The rotor of a two-pole induction motor needs its conductors: bars through the iron, joined at both ends. It turns at up to 24,000 rpm and delivers 0.33 N m. We make 3,000 a year.

Measured from the rotor iron's end faces:
- The iron is 25.4 mm across and 60 mm long. It has 16 closed slots, each a pear shape of 7.2 mm2 between the radii 8.6 and 12.1 mm. They turn 30 degrees over the length, as a right-hand helix.
- The shaft ahead of the iron is 16 mm thick for 9.5 mm, then widens. Behind the iron it is 14.8 mm thick, and 19 mm of length is free.
- The finished rotor is pushed through a stator bore of 26 mm.
- The rotor is balanced on its shaft by taking metal away at both ends. This must not cut into what carries the current.

Closed slots that twist by 30 degrees can't take straight bars, so the cage is die cast through the iron, bars and end rings in one. A380 fills the narrow slots well. It conducts worse than pure aluminium, so the motor's slip has to be measured.

With 16 bars and two poles, an end ring carries about 2.56 times the current of a bar. To match the bars it needs 2.56 x 7.2 = 18 mm2. The first 5 mm of each ring gives about 20 mm2. Another 4 mm is there to be drilled for balance, so each ring is 9 mm high, and the front one ends 0.5 mm short of where the shaft widens.

At the iron the rings run from 16.5 to 25 mm in diameter. That covers the bars' ends, clears the 16 mm shaft and passes the 26 mm bore. Two degrees of draft on both faces let the die open.

At full speed the rim runs at 31 m/s, which gives 2,700 x 31² = 2.6 MPa, very little for this alloy.

The model, in build123d:

```python
"""Cage. Bars and end rings, cast as one in the rotor stack."""

from math import radians, tan
from build123d import *

STACK_H = 60
SLOTS = 12
BARS, SKEW = 16, 360 / SLOTS
BAR_OUTER_R, BAR_OUTER_W, BAR_INNER_R, BAR_INNER_W = 10.8, 2.6, 9.7, 2.2  # the round ends of a pear-shaped bar
END_RING_D, END_RING_BORE, END_RING_DRAFT = 25, 16.5, 2
END_RING_H, BALANCE_H = 5, 4  # what carries the current, and stock beyond it that is drilled to balance the rotor
UP = (Align.CENTER, Align.CENTER, Align.MIN)


def cone(d_start, d_end, start, end, mode=Mode.ADD):
    with Locations((0, 0, start)):
        Cone(d_start / 2, d_end / 2, end - start, align=UP, mode=mode)


def skewed_bar():
    flank = 90 + 180 / BARS  # leaves the teeth parallel
    with BuildSketch() as pear:
        with BuildLine():
            outer = CenterArc((BAR_OUTER_R, 0), BAR_OUTER_W / 2, -flank, 2 * flank)
            inner = CenterArc((BAR_INNER_R, 0), BAR_INNER_W / 2, flank, 360 - 2 * flank)
            Line(outer @ 1, inner @ 0)
            Line(inner @ 1, outer @ 0)
        make_face()
    return Solid.extrude_linear_with_rotation(pear.face(), (0, 0, 0), (0, 0, STACK_H), SKEW)


def end_rings():
    height = END_RING_H + BALANCE_H
    draft = 2 * height * tan(radians(END_RING_DRAFT))
    with BuildPart() as rings:
        cone(END_RING_D, END_RING_D - draft, STACK_H, STACK_H + height)
        cone(END_RING_BORE, END_RING_BORE + draft, STACK_H, STACK_H + height, Mode.SUBTRACT)
        mirror(about=Plane.XY.offset(STACK_H / 2))
    return rings.part


rings, bar = end_rings(), skewed_bar()
with BuildPart() as cage:
    add(rings)
    with PolarLocations(0, BARS):
        add(bar)

result = cage.part
```
